Five motor leads pass close to a spinning rotor inside a robot joint, and something must keep them apart. Heights are from the unit's rear face; the leads run at 0°.

- The leads, up to 0.9 mm thick and 4.4 mm wide side by side, come outward in a groove 5 mm wide in a wall whose rear face is at z 26.4. They then turn and run to the rear along the housing.
- Housing bore: 50.6 mm.
- Rotor: 46 mm across, from z 11.4 to 23.5, up to 1,800 rpm, with strong magnets inside.
- The wall has M2 threads at radius 22.4 mm, at 28 and -28°.
- A screw tip stands out of the wall to z 25.3, at radius 23.75 mm and 19°.
- The leads must be covered over the rotor's whole length.
- No load but the leads' own spring. 3,000 a year.

Rotor and housing are 2.3 mm apart, and the leads need 0.9 mm of that. Only thin sheet fits: 0.5 mm stainless 304, stiff enough at that thickness and hardly drawn by the magnets. Laser cutting and a single bend need no special tool.

The upright leg is 8 mm wide, so it covers all five leads. Its inner face is 23.6 mm from the axis, 0.6 mm off the rotor, and along its middle leaves 1.2 mm to the housing. It runs down to z 10.9, past the rotor's rear end. The bend has an inner radius of 1.9 mm; it starts 0.5 mm in front of the rotor's end and lets the leads turn gently.

The foot is an arc 4.4 mm wide that lies on the wall, bridges the groove, and reaches both screws. Its outer part is cut away beside the bend, and a round notch of 3 mm clears the screw tip. I cut the notch on both sides, so the blank is symmetrical.

The leads rub on two edges: the foot's inner edge, where they enter the groove, and the leg's rear end, where they turn inward to their plug. A raw laser-cut edge can chafe through the insulation there, so the blanks are tumbled before bending, until all edges are rounded by about 0.1 mm. The model shows this rounding where the leads rub.

The model, in CadQuery:

```python
"""Lead guard. Keeps the motor's leads in their groove, and off the turning rotor."""

import math
import cadquery as cq

M2_CLEAR = 2.2
BOLT_R = 47.5 / 2
FACE_SCREW_ANGLE = 30
SLOT_TURN = 11
WEB_Z = 26.4
GUARD_T, GUARD_BEND, GUARD_X, GUARD_W, GUARD_END_Z = 0.5, 1.9, 23.6, 8, 10.9
FOOT_R, FOOT_W, FOOT_ANGLE, TIP_ROOM_D = 22.4, 4.4, 28, 3
GUARD_EDGE = 0.1  # the blank is tumbled before bending, which rounds all its edges


def polar(radius, angle):
    return radius * math.cos(math.radians(angle)), radius * math.sin(math.radians(angle))


GUARD_HOLES = [polar(FOOT_R, side * FOOT_ANGLE) for side in (1, -1)]
GUARD_Z = WEB_Z - GUARD_T
GUARD_BEND_X, GUARD_BEND_Z = GUARD_X - GUARD_BEND, GUARD_Z - GUARD_BEND


def guard_foot():
    x, y = polar(BOLT_R, FACE_SCREW_ANGLE - SLOT_TURN)  # the bend's relief also clears a face screw's tip
    inner, outer = FOOT_R - FOOT_W / 2, FOOT_R + FOOT_W / 2
    return (
        cq.Workplane("XY", origin=(0, 0, GUARD_Z))
        .moveTo(*polar(inner, FOOT_ANGLE))
        .threePointArc((inner, 0), polar(inner, -FOOT_ANGLE))
        .tangentArcPoint(polar(outer, -FOOT_ANGLE), relative=False)
        .threePointArc((outer, 0), polar(outer, FOOT_ANGLE))
        .tangentArcPoint(polar(inner, FOOT_ANGLE), relative=False)
        .close()
        .extrude(GUARD_T)
        .pushPoints([(GUARD_BEND_X + FOOT_R / 2, 0)])
        .rect(FOOT_R, 2 * y)
        .cutBlind(GUARD_T)
        .pushPoints([(x, y), (x, -y)])
        .circle(TIP_ROOM_D / 2)
        .cutBlind(GUARD_T)
        .pushPoints(GUARD_HOLES)
        .circle(M2_CLEAR / 2)
        .cutBlind(GUARD_T)
    )


def bend_middle(radius):
    x, z = polar(radius, 45)
    return GUARD_BEND_X + x, GUARD_BEND_Z + z


leg = (
    cq.Workplane("XZ")
    .moveTo(GUARD_BEND_X, WEB_Z)
    .threePointArc(bend_middle(GUARD_BEND + GUARD_T), (GUARD_X + GUARD_T, GUARD_BEND_Z))
    .lineTo(GUARD_X + GUARD_T, GUARD_END_Z)
    .lineTo(GUARD_X, GUARD_END_Z)
    .lineTo(GUARD_X, GUARD_BEND_Z)
    .threePointArc(bend_middle(GUARD_BEND), (GUARD_BEND_X, GUARD_Z))
    .close()
    .extrude(GUARD_W / 2, both=True)
)

guard = guard_foot().union(leg)
# Drawn where the leads rub: at the leg's rear end and the foot's inner edge, from which it runs on round the foot's ends to the notches
rubbed = cq.selectors.NearestToPointSelector((FOOT_R - FOOT_W / 2, 0, WEB_Z)) + cq.selectors.NearestToPointSelector(
    (GUARD_X + GUARD_T, 0, GUARD_END_Z)
)
guard = guard.edges(rubbed).fillet(GUARD_EDGE)

result = guard
```
